Design the outer shell half of a walking robot's right leg, with thigh, knee and flared boot. The seam is an upright plane. Heights are from the floor, and fore and aft from the hip's vertical.

The leg hangs on a lever in the inner half. Two pegs, 4.9 mm in diameter, at heights 117 and 93 mm, pass through the lever and end 5.6 mm inboard of the seam. The lever's near face is 7.6 mm inboard; keep it there, and support the peg ends. A levelling bar runs down just inboard of the seam, 4 to 15 mm aft.

The foot swings 7° each way at height 17 mm. Its socket, 5.75 mm across, reaches from 13.1 to 18.6 mm outboard. Its instep stands in the boot, up to 23 mm high and 18.6 mm outboard; its toe runs out in front, up to 20.6 mm high, and its heel behind, up to 17.6 mm high. At the hip the trunk leaves 2.6 mm outboard of the seam, and its guard hangs down to 125.7 mm.

A 40 N tug on the foot loads the pegs with 127 and 167 N. The inner half follows your joints. 60,000 a year.

ABS, injection moulded with a 1.7 mm wall, gives the sculpted outside and the bearings in one piece. The whole half draws straight out along the axle direction, so the tool needs no slides.

For the pegs, two bosses with 5.1 mm sockets reach across the seam to 7.55 mm inboard. They hold the peg ends, so each peg is supported on both sides of the lever, and they stop 0.05 mm short of the lever to keep it in place.

The ankle is a moulded peg, 5.6 mm in diameter, that points inward. It ends 13.6 mm from the seam, and a shoulder behind it leaves the foot 0.2 mm of side play. If it took the whole 40 N alone, it would bend to about 7 MPa at the shoulder, and to about 11 MPa where the shoulder's boss meets the shell, 13 mm from the middle of the load. ABS yields at about 40 MPa.

At the hip the shell thins to a neck 2.2 mm deep, and the thigh stops at 123.3 mm, under the guard.

Three screw bosses, one in the thigh and two in the boot, keep clear of the levelling bar. Their ends stand 0.8 mm past the seam and register the halves.

CAD program (CadQuery, mm):

```python
"""Right leg outer. It lies on its seam: x runs forward from the hip's vertical, y up from the floor, z outboard from the seam.

Until the mirror at the end, x runs aft. u, v and h stand for x, y and z.
"""

import math
import cadquery as cq

ANKLE_Z = 17
LEG_X = 28  # seam of legs and feet
WALL = 1.7
DRAFT, SHUT_OFF = 1.5, 3  # degrees, on walls and where steel shuts on steel
PILOT_D, BOSS_D, BOSS_PROUD = 2.05, 5, 0.8
THIGH = [(82, -22.5, 14.5, 13, 3), (92, -24, 16, 14.4, 3), (104, -24.5, 16.5, 14.8, 3), (115, -24, 16, 13.6, 3), (127, -22.5, 15, 9.6, 3)]
THIGH_V = (85.5, 123.3)
THIGH_PANEL = [(-3, 92), (9, 92), (9, 116), (-3, 116)]
LEG_NECK = [(118, -13, 13, 2.2, 3.4), (133, -13, 13, 2.2, 3.4)]
KNEE = [(44, -20, 13.5, 11.5, 3.2), (66, -20.5, 13.5, 11.8, 3.2), (90, -19.5, 13, 11.5, 3.2)]
KNEE_AT = (1, 70)
KNEE_CAP = [(0, -4), (15.3, -4), (14.6, 13.5, 4), (9.5, 19.6, 9), (4, 21.4, 2), (0, 21.4)]
KNEE_STRIP = [(-22.3, 61), (-12, 61), (-12, 87), (-22.3, 87)]
KNEE_STRIP_H, KNEE_RIBS = 6.8, (73.5, 77.6, 81.7)
KNEE_PAD = [(40, -23.5, -3, 10.6, 2.6), (52, -23.8, -3, 10.6, 2.6), (62, -25.5, -3, 10.5, 2.6), (68, -25, -4, 9, 2.6), (72, -23.5, -6, 5.5, 2.6)]
KNEE_PAD_OUTLINE = [(-30, 42), (0, 42), (0, 62), (-16, 66.5), (-30, 72)]
SPAT = [(16, -37, 8, 22.4, 2.7), (27, -35.8, 8, 22, 2.7), (36, -32.5, 6, 20.4, 2.7), (47, -26.5, 3, 17, 2.7), (57, -20.5, 1, 13.5, 2.7)]
SPAT_OUTLINE = [(-42, 27), (-8, 21), (-8, 56), (-30, 46)]
SPAT_BAND = [(-40, 34), (-16, 29.6)]
SPAT_TAB, SPAT_TAB_H = (28, 31.4), 4
CALF = [(4, -8, 15, 27, 3.4), (11, -15, 23, 31, 3.4), (22, -19.5, 29.5, 30.5, 3.2), (33, -20.5, 29.5, 28, 3), (45, -18.5, 24, 24, 2.8), (56, -14, 17, 19, 2.8), (64, -9, 12, 13, 2.8)]
CALF_V = 7
FOOT_OPENING = [(-30, 0), (38, 0), (38, 23), (20, 26.5), (-16, 26.5), (-30, 22)]
FOOT_OPENING_H = 19.6
SPUR = [(20, -5, 17, 26, 2.6), (26, -7, 19, 31, 2.4), (32.5, -7, 19, 33.8, 2.2), (40, -5, 16, 29.5, 2.4), (51, -1, 11, 18.5, 2.6)]
CALF_VENTS = [(0, 50), (4.5, 50)]
LEG_SCREWS = [(-15.5, 104.5), (-20.5, 30.5), (19.5, 36)]
LEVER_PEGS = [(0, 117), (0, 93)]
LEVER_PEG_D = 5
ANKLE_PEG_D = 5.6
INSTEP_H = 18.6
LEVER_X = 17.8
LEVER_T = 2.6


def group(bodies):
    """Several bodies on one stack."""
    return cq.Workplane().newObject([body.val() for body in bodies])


def both(points):
    """A whole outline from its right half."""
    return [*points, *((-p[0], *p[1:]) for p in reversed(points))]


def oblong(u0, u1, v0, v1):
    return [(u0, v0), (u1, v0), (u1, v1), (u0, v1)]


def moved_in(points, by):
    """A counterclockwise outline moved inward, as corners (place, radius)."""
    places = [cq.Vector(*p[:2]) for p in points]
    radii = [p[2] if len(p) > 2 else 0 for p in points]
    corners = []
    for k, (p, r) in enumerate(zip(places, radii)):
        d = (p - places[k - 1]).normalized()
        e = (places[(k + 1) % len(places)] - p).normalized()
        inward = cq.Vector(-(d.y + e.y), d.x + e.x) * (by / (1 + d.dot(e)))
        corners.append((p + inward, max(r - by, 0.3) if r else 0))
    return corners


def rounded(corners):
    """The closed wire through corners (place, radius)."""
    arcs = []
    for k, (p, radius) in enumerate(corners):
        if not radius:
            arcs.append((p,))
            continue
        d = (corners[k - 1][0] - p).normalized()
        e = (corners[(k + 1) % len(corners)][0] - p).normalized()
        half = d.getAngle(e) / 2
        leg = radius / math.tan(half)
        arcs.append((p + d * leg, p + (d + e).normalized() * (leg * (1 - math.sin(half)) / math.cos(half)), p + e * leg))
    edges = []
    for before, arc in zip(arcs[-1:] + arcs, arcs):
        edges.append(cq.Edge.makeLine(before[-1], arc[0]))
        if len(arc) > 1:
            edges.append(cq.Edge.makeThreePointArc(*arc))
    return cq.Wire.assembleEdges(edges)


def pad(points, height, wall=0, edge=0, base=0, lean=DRAFT, datum=0):
    """A drafted block on an outline, its edges rounded. With wall: the room inside it."""
    low, high = base - 0.5 * (wall > 0), height - wall
    under, over = ([p + cq.Vector(0, 0, h) for p, _ in moved_in(points, wall + (h - datum) * math.tan(math.radians(lean)))] for h in (low, high))
    sides = [[under[k - 1], under[k], over[k], over[k - 1]] for k in range(len(under))]
    faces = [cq.Face.makeFromWires(cq.Wire.makePolygon(f, close=True)) for f in (under[::-1], over, *sides)]
    block = cq.Workplane(obj=cq.Solid.makeSolid(cq.Shell.makeShell(faces)))
    return block.edges("not <Z").fillet(edge) if edge > wall else block


def spun(points, at, wall=0):
    """A solid of revolution from a profile (radius, height) that starts and ends on the axis."""
    ring = moved_in(both(points[1:-1]), wall)
    right = ring[: len(ring) // 2]
    half = [(cq.Vector(0, right[0][0].y), 0), *right, (cq.Vector(0, right[-1][0].y), 0)]
    return (
        cq.Workplane("XY")
        .add(rounded(half))
        .toPending()
        .revolve(360, (0, 0, 0), (0, 1, 0))
        .rotate((0, 0, 0), (1, 0, 0), 90)
        .translate((*at, 0))
    )


def upper(body, wall=0):
    """What lies above the seam; a room reaches a little below it."""
    return body.intersect(cq.Workplane("XY", origin=(0, 0, -0.5 * (wall > 0))).rect(900, 900).extrude(200))


def lower(body):
    """What stands past the seam."""
    return body.intersect(cq.Workplane("XY").rect(900, 900).extrude(-200))


def post(at, d, low, high, lean):
    """A round post along h, d across at its low end."""
    far = d - 2 * (high - low) * math.tan(math.radians(lean))
    return cq.Workplane(obj=cq.Solid.makeCone(d / 2, far / 2, high - low, cq.Vector(*at, low)))


def funnel(at, d, low, lead):
    """The lead-in of a hole whose mouth is at low."""
    return post(at, d + 2 * lead, low, low + lead + 0.1, 45)


def stroke(path, width=0.5):
    """The outline of a straight line drawn from one point to another."""
    a, b = (cq.Vector(*p) for p in path)
    d = (b - a).normalized()
    out = cq.Vector(-d.y, d.x) * (width / 2)
    return [(p.x, p.y) for p in (a + out, b + out, b - out, a - out)]


def stencil(points, base=1):
    """A straight prism on an outline, for sinking or raising it a few tenths."""
    return cq.Workplane("XY", origin=(0, 0, base)).polyline(points).close().extrude(60)


def arch(v, u0, u1, high, fullness, low):
    """One section of a sculpted body: an arch from u0 to u1 that leans in by the draft."""
    mid, half, rise = (u0 + u1) / 2, (u1 - u0) / 2, high - low
    lean = rise * math.tan(math.radians(DRAFT + 1))
    turns = [k * math.pi / 200 for k in range(201)]
    ups = [math.sin(t) ** (2 / fullness) if 0 < k < 200 else 0 for k, t in enumerate(turns)]
    fine = [cq.Vector(mid + (half - lean * r) * math.copysign(abs(math.cos(t)) ** (2 / fullness), math.cos(t)), v, low + rise * r) for t, r in zip(turns, ups)]
    run = [0]
    for a, b in zip(fine, fine[1:]):
        run.append(run[-1] + (b - a).Length)
    points = [fine[0]]
    for k in range(1, 12):
        s = run[-1] * k / 12
        i = sum(r <= s for r in run) - 1
        points.append(fine[i] + (fine[i + 1] - fine[i]) * ((s - run[i]) / (run[i + 1] - run[i])))
    points.append(fine[-1])
    ways = [cq.Vector(-lean, 0, way * rise).normalized() * (run[-1] / 12) for way in (1, -1)]
    crown = cq.Edge.makeSpline(points, tangents=ways, parameters=list(range(13)), scale=False)
    return cq.Wire.assembleEdges([crown, cq.Edge.makeLine(fine[-1], fine[0])])


def swell(rows, wall=0):
    """A sculpted body, lofted along v through rows at even steps. With wall: the room inside it."""
    rates = [[(q - p) / (b[0] - a[0]) for p, q in zip(a, b)] for a, b in zip(rows, rows[1:])]
    slopes = [rates[0], *([2 * p * q / (p + q) if p * q > 0 else 0 for p, q in zip(a, b)] for a, b in zip(rates, rates[1:])), rates[-1]]
    sections, count = [], 2 if len(rows) == 2 else 2 * len(rows) - 1
    for i in range(count):
        v = rows[0][0] + (rows[-1][0] - rows[0][0]) * i / (count - 1)
        k = min(sum(r[0] <= v for r in rows), len(rows) - 1) - 1
        step = rows[k + 1][0] - rows[k][0]
        t = (v - rows[k][0]) / step
        row = [(1 + 2 * t) * (1 - t) ** 2 * a + t * (1 - t) ** 2 * step * p + t * t * (3 - 2 * t) * b + t * t * (t - 1) * step * q for a, b, p, q in zip(rows[k], rows[k + 1], slopes[k], slopes[k + 1])]
        grow = [wall * math.hypot(1, p + (q - p) * t) for p, q in zip(slopes[k], slopes[k + 1])]
        sections.append(arch(v, row[1] + grow[1], row[2] - grow[2], row[3] - grow[3], row[4], -0.5 * (wall > 0)))
    return cq.Workplane(obj=cq.Solid.makeLoft(sections))


def trimmed(rows, outline, wall=0):
    """A sculpted body cut off at a drafted outline."""
    return swell(rows, wall).intersect(pad(outline, 38, wall, base=-2))


def tube(at, outside, bore, low, high=45):
    """A drafted boss that stands on the shell's wall and ends at low."""
    return post(at, outside, low, high, -0.6).cut(post(at, bore, low, high, 0.55))


def leg_masses(wall=0):
    through = 4 * (wall > 0)  # the spat and the neck are open at their ends
    (u0, v0), (u1, v1), *top = SPAT_OUTLINE
    low, (v, *section) = LEG_NECK
    return [
        trimmed(THIGH, oblong(-40, 40, *THIGH_V), wall),
        trimmed([low, (v + 4, *section)], oblong(-40, 40, 100, v + through), wall),
        swell(KNEE, wall),
        upper(spun(KNEE_CAP, KNEE_AT, wall), wall),
        pad(KNEE_STRIP, KNEE_STRIP_H, wall, 1),
        trimmed(KNEE_PAD, KNEE_PAD_OUTLINE, wall),
        trimmed(SPAT, [(u0, v0 - through), (u1, v1 - through), *top], wall),
        trimmed(CALF, oblong(-40, 40, CALF_V, 80), wall),
        swell(SPUR, wall),
    ]


def leg_skin():
    """The outside of the shell half."""
    ribs = [pad(oblong(KNEE_STRIP[0][0] - 0.9, KNEE_STRIP[0][0] + 1, v - 1.3, v + 1.3), KNEE_STRIP_H - 1.2, edge=0.7) for v in KNEE_RIBS]
    tab = pad(oblong(-45, -30, *SPAT_TAB), SPAT_TAB_H).intersect(swell(SPAT, -0.5))
    band = stencil(stroke(SPAT_BAND, 0.6), 1.5).cut(swell(SPAT, 0.3))
    panel = stencil(THIGH_PANEL, 5).intersect(swell(THIGH, -0.9))
    vents = [stencil(oblong(u - 1.3, u + 1.3, v, v + 4.5), 5).cut(swell(CALF, 0.6)) for u, v in CALF_VENTS]
    return (
        cq.Workplane()
        .union(group(leg_masses()))
        .union(group(ribs))
        .union(tab)
        .cut(band)
        .union(panel)
        .cut(group(vents))
    )


def make_left_leg_outer():
    lever_near = LEG_X - LEVER_X - LEVER_T
    ankle = (0, ANKLE_Z)

    # Screw bosses, and their ends, which stand past the seam and set the halves to each other
    bosses = [tube(p, BOSS_D, PILOT_D, -BOSS_PROUD) for p in LEG_SCREWS]
    sockets = [
        tube(p, LEVER_PEG_D + 2.3, LEVER_PEG_D + 0.1, 0.05 - lever_near).cut(funnel(p, LEVER_PEG_D + 0.1, 0.05 - lever_near, 0.4))
        for p in LEVER_PEGS
    ]
    ankle_peg = tube(ankle, ANKLE_PEG_D, 2.8, INSTEP_H - 5).union(tube(ankle, ANKLE_PEG_D + 2, ANKLE_PEG_D - 1, INSTEP_H + 0.2))

    # The room that the mould's core takes out of the skin
    foot = pad(FOOT_OPENING, FOOT_OPENING_H, base=-0.5, lean=SHUT_OFF, datum=5)
    hollow = (
        cq.Workplane()
        .union(group([*leg_masses(WALL), foot]))
        .cut(ankle_peg)
        .cut(group([*bosses, *sockets]))
    )

    return leg_skin().cut(hollow).union(group([lower(b) for b in [*bosses, *sockets]]))


shape = make_left_leg_outer()

result = shape.mirror("YZ")
```
